- The visible upper of a toy quadcopter shaped like a football boot: toe, instep and high ankle at the heel.
- Datum: craft centre on the floor, x to the heel, z up; mm.
- It stands on a deck at z 23.5, 72 x 27.4 with half-round ends. A lip on the deck, 69.6 x 25 and 1 high, locates it.
- Two towers on the deck end at z 29.5, at x -13 and 0 on the centreline. Screws 1.4 x 5 come up through them from head seats at z 28.5.
- A switch plunger, 3.5 across, ends at z 32.5, x -27.7. It needs 2.6 N over 0.25 travel, and a child works it through the canopy with at most 4 N.
- Rotor discs of 46 turn at (±34, ±36), z 29 to 33; keep clear.
- Height limit z 60.
- Load: 20 N sideways near the ankle's top.
- Indoor use; 100,000 a year.

The ankle narrows all the way up, from about 27 mm wide at the deck to 19.6 at its top, z 52.7. The whole boot therefore lifts straight off a core as one ABS injection moulding with a 1 mm wall. At blade height the heel stays about 1.7 mm from the discs.

The switch is worked by a 6.3 mm button cut free in the toe by a 0.35 mm slit. It hangs on a neck 1.5 mm wide and 0.45 thick. At the full wall the neck would be 11 times stiffer. Pressing turns it by about 3.6°, which strains it by 0.45 x 0.063 / (2 x 2) = 0.7%. A stem about 1 mm long meets the plunger.

A 20 N knock at z 51.7 tips the canopy about its lower edge: 20 x 28.2 / 13.7 = 41 N on the two screws. Their bosses hang from the crown on cross ribs, which spread that pull over the instep.

The part in CadQuery (millimetres):

```python
"""Canopy."""

import math
import cadquery as cq

BODY_R = 13.7
DECK = 23.5
WALL = 1
RIB = 1.1
DRAFT = 1
VAMP = [(22.5, -36.03, 13.73, 13.7), (25, -35.9, 13.6, 13.6), (27.5, -35.5, 13.35, 13.4), (30, -34.5, 12.7, 13),
        (32.3, -32.5, 11.3, 12.3), (34.1, -29.4, 9.2, 11.5), (35.3, -25.4, 6.8, 10), (35.95, -21, 4.4, 8), (36.22, -17, 2.3, 6), (36.3, -13, 0.4, 4)]
VAMP_TAIL = [(8, 1), (12, 0.993), (16, 0.97), (20, 0.9)]  # x and share of the width, inside the ankle
ANKLE_TOP, COLLAR_W, COLLAR_DEPTH, INSTEP_R = 52.7, 1.35, 0.9, 3
ANKLE = [(22.5, 1, 22.3, 36.03, 13.73, 3.6, 2), (30, 3, 21.7, 35.6, 13.25, 3, 2.1), (37.5, 5, 21, 34.5, 12.35, 2.6, 2.25),
         (45, 6.6, 20.4, 33, 11.25, 2.5, 2.4), (ANKLE_TOP, 8.1, 19.6, 31, 9.8, 2.5, 2.5)]
BUTTON_X, BUTTON_D, BUTTON_DISH, BUTTON_RISE = -28.5, 6.3, 4.8, 0.4
NECK_W, NECK_END = 1.5, -23.4
BAR_X, BAR_W = (-27.6, -25.8), 1  # the low bar in the open side of the button's rim
NECK_T, RELIEF_X, RELIEF_W = 0.45, (-26.2, -22.4), 2.6  # the neck and the wall at both its ends are thinned from inside
STEM_D, STEM_DRAFT = 1.8, 3
SLIT = 0.35
STRIP_X, STRIP_H, STRIP_PROUD = (-10.5, 9), 2, 0.05
NICK_W, NICK_H, NIB_L, NIB_PROUD = 0.6, (0.9, 0.4), 1.4, (0.4, 0.2)  # at the front and the rear end of each strip
SCREW_D = 1.4
PILOT = 1.1
BOSS_D = 3.2
CANOPY_SCREWS = [(-13, 0), (0, 0)]
TOWER_TOP = 29.5
GUSSET_Z = 32
BOARD_TOP = 20.5
SWITCH_X = -27.7
SWITCH_H = 12


def block(x0, x1, y0, y1, z0, z1, draft=DRAFT):
    """A block that narrows from z0 toward z1."""
    base = cq.Workplane("XY", origin=((x0 + x1) / 2, (y0 + y1) / 2, z0))
    return base.rect(abs(x1 - x0), abs(y1 - y0)).extrude(z1 - z0, taper=draft)


def post(x, y, d, z0, z1, draft=DRAFT):
    """A round boss that narrows from z0 toward z1."""
    height = abs(z1 - z0)
    end_r = d / 2 - height * math.tan(math.radians(draft))
    return cq.Workplane(obj=cq.Solid.makeCone(d / 2, end_r, height, cq.Vector(x, y, z0), cq.Vector(0, 0, z1 - z0)))


def pilot_hole(x, y, z, depth):
    """For a thread-forming screw that enters from below at z, with a lead-in."""
    return post(x, y, PILOT + 0.05, z, z + depth, 0.6).union(post(x, y, SCREW_D + 0.2, z, z + 0.4, 40))


def loft(sections):
    return cq.Workplane(obj=cq.Solid.makeLoft([section.outerWire() for section in sections])).clean()


def vamp_section(z, toe, half, curve):
    side = [(toe + curve * (1 - math.cos(k * math.pi / 12)), half * math.sin(k * math.pi / 12)) for k in range(6)]
    side += [(toe + curve + (4 - toe - curve) * k / 6, half) for k in range(7)] + [(x, half * share) for x, share in VAMP_TAIL]
    points = [cq.Vector(x, -y, z) for x, y in side[:0:-1]] + [cq.Vector(x, y, z) for x, y in side]
    outline = cq.Edge.makeSpline(points, parameters=list(range(len(points))))
    return cq.Face.makeFromWires(cq.Wire.assembleEdges([outline, cq.Edge.makeLine(points[-1], points[0])]))


def ankle_section(z, front, widest, rear, half, full_front, full_rear, inset=0):
    points = []
    for k in range(32):
        c, s = math.cos(k * math.pi / 16), math.sin(k * math.pi / 16)
        full, length = (full_rear, rear - widest) if c > 0 else (full_front, widest - front)
        r = (abs(c) ** full + abs(s) ** full) ** (-1 / full)
        points.append(cq.Vector(widest + (length - inset) * r * c, (half - inset) * r * s, z))
    outline = cq.Edge.makeSpline(points, periodic=True, parameters=list(range(33)))
    return cq.Face.makeFromWires(cq.Wire.assembleEdges([outline]))


def vamp(inset=0):
    sections = []
    for k, (z, toe, half, curve) in enumerate(VAMP):
        below, above = VAMP[max(k - 1, 0)], VAMP[min(k + 1, len(VAMP) - 1)]
        lean = math.atan2(below[2] - above[2], above[0] - below[0]) if k else 0
        sections.append(vamp_section(z - inset * math.sin(lean), toe + inset * math.cos(lean), half - inset * math.cos(lean), curve - inset * math.cos(lean)))
    return loft(sections)


def shoe(inset=0):
    """Vamp and ankle as one body, reaching 1 below the deck."""
    ankle = loft([ankle_section(*row, inset) for row in ANKLE])
    if inset:
        ankle = ankle.intersect(cq.Workplane("XY").rect(100, 100).extrude(ANKLE_TOP - COLLAR_DEPTH - inset))
    body = ankle.union(vamp(inset))
    crease = body.edges().filter(
        lambda e: 0 < e.positionAt(0.5).x < 19 and DECK < e.positionAt(0.5).z < VAMP[-1][0] + 1 and e.BoundingBox().xlen < 16
    )
    return crease.fillet(INSTEP_R)


def button_outline(grow):
    height = VAMP[-1][0] - TOWER_TOP + 1
    base = cq.Workplane("XY", origin=(BUTTON_X, 0, TOWER_TOP))
    disc = base.circle(BUTTON_D / 2 + grow).extrude(height)
    neck = base.rect(NECK_END - BUTTON_X, NECK_W + 2 * grow, centered=(False, True)).extrude(height)
    return disc.union(neck)


def strip_nicks():
    """Nicks in the lower edge, at both ends of each strip."""
    return [block(x - NICK_W / 2, x + NICK_W / 2, side * (BODY_R - 2 * WALL), side * (BODY_R + WALL), DECK, DECK + height, 8) for x, height in zip(STRIP_X, NICK_H) for side in (-1, 1)]


stem_end, crown = BOARD_TOP + SWITCH_H, VAMP[-1][0]
canopy = shoe().faces(">Z").edges().fillet(0.7)
top = ANKLE[-1]  # the collar round the sunken top
canopy = canopy.cut(loft([
    ankle_section(ANKLE_TOP - COLLAR_DEPTH, *top[1:], COLLAR_W + 0.4),
    ankle_section(ANKLE_TOP + COLLAR_DEPTH, *top[1:], COLLAR_W - 1),
]))
canopy = canopy.newObject(canopy.faces("|Z").faces(">Z").val().innerWires()[0].Edges()).fillet(0.6)
canopy = canopy.faces("|Z").faces(">Z[-2]").edges().fillet(0.6)
canopy = canopy.union(block(*STRIP_X, -BODY_R - STRIP_PROUD, BODY_R + STRIP_PROUD, DECK - 0.5, DECK + STRIP_H))  # a flat strip on each flank
for x, way, proud in zip(STRIP_X, (-1, 1), NIB_PROUD):  # and a nib beyond each of its ends
    canopy = canopy.union(block(x + way * NICK_W / 3, x + way * (NICK_W / 3 + NIB_L), -BODY_R - proud, BODY_R + proud, DECK, DECK + WALL, 8))
ring = (  # the button's raised rim, round a shallow dish and open at the neck
    post(BUTTON_X, 0, BUTTON_D + SLIT, TOWER_TOP, crown + 1, 0.1)
    .intersect(vamp().translate((0, 0, BUTTON_RISE)))
    .cut(post(BUTTON_X, 0, BUTTON_DISH, crown + 1, TOWER_TOP, 2))
    .cut(block(BUTTON_X, NECK_END, -NECK_W, NECK_W, crown + 1, TOWER_TOP, 2))
)
canopy = canopy.union(ring)
bar = block(*BAR_X, -BAR_W / 2 - 0.1, BAR_W / 2 + 0.1, TOWER_TOP, crown + 1)
canopy = canopy.union(bar.intersect(vamp().translate((0, 0, BUTTON_RISE / 2))))
canopy = canopy.cut(shoe(WALL))
canopy = canopy.intersect(cq.Workplane("XY", origin=(0, 0, DECK)).rect(100, 100).extrude(50))
for nick in strip_nicks():
    canopy = canopy.cut(nick)

# frees the button on its neck
slit = button_outline(SLIT).cut(button_outline(0)).edges("|Z and >X").fillet(0.15)
canopy = canopy.cut(slit)
relief = (  # so that a finger bends the neck
    cq.Workplane("XY", origin=(sum(RELIEF_X) / 2, 0, TOWER_TOP))
    .rect(RELIEF_X[1] - RELIEF_X[0], RELIEF_W)
    .extrude(crown - TOWER_TOP)
    .edges("|Z")
    .fillet(0.5)
    .intersect(vamp(NECK_T))
)
canopy = canopy.cut(relief)
# The stem rests on the switch's plunger, and is short so that friction there has little lever on the neck
canopy = canopy.union(post(SWITCH_X, 0, STEM_D, crown, stem_end, STEM_DRAFT).intersect(vamp(WALL / 2)))
for x, y in CANOPY_SCREWS:
    canopy = canopy.union(post(x, y, BOSS_D + 0.1, crown - WALL / 2, TOWER_TOP))
    gusset = block(x - RIB / 2, x + RIB / 2, -BODY_R, BODY_R, crown, GUSSET_Z, 0.6)
    canopy = canopy.union(gusset.intersect(vamp(WALL / 2)))  # spreads a knock on the ankle over the crown
    canopy = canopy.cut(pilot_hole(x, y, TOWER_TOP, crown - WALL - TOWER_TOP - 0.2))

result = canopy
```
